The last motor of a robot's wrist sticks out of its housing at the back. Cover it; 20 a year. Datum: the housing's rear face on the motor axis, z backward.
- Rear face: a ring, 90 outside and 56 inside, with M3 threads on a 74 circle at 45°, 7 deep. Flats cut the ring off 37 from the axis on the side of the fixed plate below, and 33 from it on the opposite side.
- The motor's end, 32 across, reaches z = 34. Its side plug reaches 28 from the axis between z 16 and 28.
- The wrist swings about an axis 40 mm ahead of the face. The cover must stay within 125 mm of it.
- On one side a fixed plate passes 39.6 from the motor axis.
- Dusty hall, occasional knocks, and the cover comes off whenever the plug is serviced.

A round cover as wide as the housing would hit the fixed plate at 39.6, so this one is nearly square, 74 across. It stays 2.6 mm clear there. Its corners start with a 20 mm radius, which keeps them inside the 90 mm ring. Opposite the plate it stands 4 mm out over the housing's flat, and bears on the 2 mm between that flat and the room inside.

The room inside is round, 62 across at the mouth, and clears the plug by about 2 mm. The square's corners outside it then have material for the four screws. Those sit 41 mm deep in counterbores, so M3 × 30 does for a cover 65 long.

The room is 62 deep, 28 more than the motor needs. The far corners swing at 110 mm, within the 125 allowed.

I print it in PA12 powder: deep counterbores beside a round cavity need no tool, and the nylon is tough in a knock. The flat sides are 6 mm at their thinnest and the end is 3.

The model, in CadQuery:

```python
"""J6 motor cover."""

import cadquery as cq

CLEARANCE = {3: 3.4, 4: 4.5, 5: 5.5, 6: 6.6, 8: 9, 10: 11, 12: 13.5, 16: 17.5}
HEAD = {3: 5.5, 4: 7, 5: 8.5, 6: 10, 8: 13, 10: 16, 12: 18, 16: 24}  # ISO 4762
DRAFT = 1.5
TAIL_L = 65

foot = cq.Sketch().rect(74, 74).vertices().fillet(20)
top = cq.Sketch().rect(72, 72).vertices().fillet(12)

cavity = (
    cq.Workplane("XY")
    .circle(31)
    .extrude(TAIL_L - 3, taper=DRAFT)
    .faces(">Z")
    .edges()
    .fillet(4)
)

part = (
    cq.Workplane("XY")
    .placeSketch(foot, top.moved(cq.Location(cq.Vector(0, 0, TAIL_L))))
    .loft(ruled=True)
    .faces(">Z")
    .edges()
    .chamfer(3)
    .rotate((0, 0, 0), (0, 0, 1), 90)
    .cut(cavity)
)

result = (
    part.faces(">Z")
    .workplane(origin=(0, 0, TAIL_L))
    .polarArray(74 / 2, 45, 360, 4)
    .cboreHole(CLEARANCE[3], HEAD[3] + 1, TAIL_L - 24)
)
```
